There is a window in the back of the robot's column, through which fitters reach the motor leads. It needs a cover that comes off with a hand tool.

The window is 165 mm high and 120 mm wide, with 20 mm corners, in a flat cast face that leans forward by 8°. From the window's lower left corner, as drawn on that face, the wall has six M6 threads: at 19 mm outside its left side and 17 mm outside its right, and at heights of −18, 84 and 186 mm. The wall is 14 mm thick and threaded right through.

People lean on this spot or push a toe against it, so allow for 500 N in the middle. Dust and spray reach it, but there is no pressure behind. One goes on each robot, which makes 400 a year.

A flat plate is enough, since the face is flat and the lean makes no difference to it. I cut it by laser from S235 and paint it, with no bending or machining.

A push inward rests the plate on the window's sides, which stand 120 mm apart. Taking a strip 120 mm wide over that span, 500 N in the middle gives (500 x 120 / 4) / (120 x 4² / 6) = 47 MPa in 4 mm plate. At 2 mm it would be 188 MPa. That is under the 235 MPa at which S235 yields, but leaves little for a toe, which bends a narrower strip, so I keep to 4 mm.

The plate measures 232 x 183 mm and overlaps the window by at least 30 mm all round, so that spray has no straight way in. Its six holes of 6.6 mm lie about 14 mm inside the edge and leave the M6 screws some play for the casting's tolerance. The corners are rounded to 8 mm, as hands work beside them.

The part in FreeCAD (millimetres):

```python
"""Rear cover. Seen from behind the robot, x runs up the wall, y to the left and z outward from the cast face; the window's lower left corner is at x = -190, y = 195."""

import FreeCAD as App
import Part
from FreeCAD import Vector

CLEARANCE = {3: 3.4, 4: 4.5, 5: 5.5, 6: 6.6, 8: 9, 10: 11, 12: 13.5, 16: 17.5}

REAR_COVER_T = 4
REAR_COVER_SCREWS = [(x, y) for x in (-208, -106, -4) for y in (58, 214)]


def slab(u0, u1, v0, v1, radius, thickness):
    """A plate on the xy plane with rounded upright edges."""
    box = Part.makeBox(u1 - u0, v1 - v0, thickness, Vector(u0, v0, 0))
    upright = [e for e in box.Edges if e.BoundBox.ZLength > thickness / 2]
    return box.makeFillet(radius, upright)


cover = slab(-222, 10, 45, 228, 8, REAR_COVER_T)
holes = [Part.makeCylinder(CLEARANCE[6] / 2, REAR_COVER_T + 2, Vector(x, y, -1)) for x, y in REAR_COVER_SCREWS]

result = cover.cut(holes)
Part.show(result)
```
